Torque of a drone's outrunner motor goes from a ring of magnets to the propeller through one rotating part, which also closes the motor's top against spray and moves its cooling air. 6,000 a year.

z counts from the motor's mounting face, on its axis.
- Magnet ring: steel, 70 mm outside, 67.4 mm bore, top at z 29.5. Magnets fill it up to z 25.5.
- Coils: up to z 28, within r 29.
- Shaft: 10.03 mm seat. It enters from above, and its 13 mm head bears down at z 36.
- Propeller clamp: flat, 74 x 24 mm, rests at z 36 with M4 screws 11.5 mm each side of the axis.
- Air enters below through 236 mm² of holes.

Peak: 2.3 N·m, 88 N lift, 6,000 rpm. Outdoors, wet.

Running true at 6,000 rpm matters most. I turn the part from 6061-T6, with shaft bore and ring spigot cut in one chucking so that they share an axis.

The 10 mm bore grips the shaft with 0.03 mm interference, and the spigot grips the magnet ring with 0.05 mm. Lift does not rely on either: it presses the bell up against the shaft's head. The middle is 7 mm thick, from z 29 to 36, which clears the coils by 1 mm and gives the clamp's M4 screws 7 mm of thread.

The crown is closed and slopes outward, so spray runs off. Under it ten channels, 10 mm wide, are milled from r 16 to the rim. They fling the air out through ten openings 3 mm high, about 300 mm² in all, more than the inlets. Over them 3.5 mm of crown remains inside and about 2 mm near the rim.

It is anodised, and balanced with dabs of epoxy once shaft, ring and magnets are in.

The model, in FreeCAD:

```python
"""Motor bell. With shaft, ring and magnets in, it is balanced to G6.3 with dabs of epoxy."""

import math
import FreeCAD as App
import Part
from FreeCAD import Vector

BELL_D = 70
BELL_UNDER = 29
BELL_TOP = 36
RING_TOP = 29.5
RING_BORE = 67.4
FAN_SLOTS, FAN_W, FAN_R, FAN_TOP = 10, 10, 21, 32.5  # channels under the closed crown fling the cooling air out at the rim
STATOR_D = 62
SHAFT_SEAT_D = 10
BELL_PRESS = 0.05
BELL_HOLLOW = STATOR_D / 2 + 0.8
CLAMP_SCREW_X = 11.5
Z = Vector(0, 0, 1)
SIDES = (1, -1)


def bell_crown():
    return [(17, BELL_TOP), (BELL_D / 2 - 0.8, FAN_TOP + 2), (BELL_D / 2, FAN_TOP + 1.2), (BELL_D / 2, RING_TOP)]


def bell_spigot():
    r, low = (RING_BORE + BELL_PRESS) / 2, RING_TOP - 3.8
    return [(r - 0.3, low), (r, low + 0.4), (r, RING_TOP)]


low, bore = bell_spigot()[0][1], SHAFT_SEAT_D / 2

# Half section (r, z), with the inner corner under the crown rounded
fillet = 0.4
corners = [
    (BELL_HOLLOW - fillet, BELL_UNDER),
    (bore, BELL_UNDER),
    (bore, BELL_TOP - 0.3),
    (bore + 0.3, BELL_TOP),
    *bell_crown(),
    *bell_spigot()[::-1],
    (BELL_HOLLOW, low),
    (BELL_HOLLOW, BELL_UNDER - fillet),
]
points = [Vector(0, r, z) for r, z in corners]
inset = fillet * (1 - math.sqrt(0.5))
corner_arc = Part.Arc(points[-1], Vector(0, BELL_HOLLOW - inset, BELL_UNDER - inset), points[0]).toShape()
section = Part.Face(Part.Wire(Part.makePolygon(points).Edges + [corner_arc]))
bell = section.revolve(Vector(0, 0, 0), Z, 360)

# Fan channel along +x, round at its inner end and open at the rim
start = Vector(FAN_R, FAN_W / 2, low)
end = Vector(FAN_R, -FAN_W / 2, low)
inner_end = Part.Arc(start, Vector(FAN_R - FAN_W / 2, 0, low), end).toShape()
sides = Part.makePolygon([end, Vector(BELL_D, -FAN_W / 2, low), Vector(BELL_D, FAN_W / 2, low), start])
channel = Part.Face(Part.Wire([inner_end] + sides.Edges)).extrude(Z * (FAN_TOP - low))

cuts = [channel.rotated(Vector(0, 0, 0), Z, (i + 0.5) * 360 / FAN_SLOTS) for i in range(FAN_SLOTS)]
for side in SIDES:
    cuts.append(Part.makeCylinder(4 / 2, BELL_TOP - BELL_UNDER, Vector(side * CLAMP_SCREW_X, 0, BELL_UNDER), Z))

result = bell.cut(cuts)
Part.show(result)
```
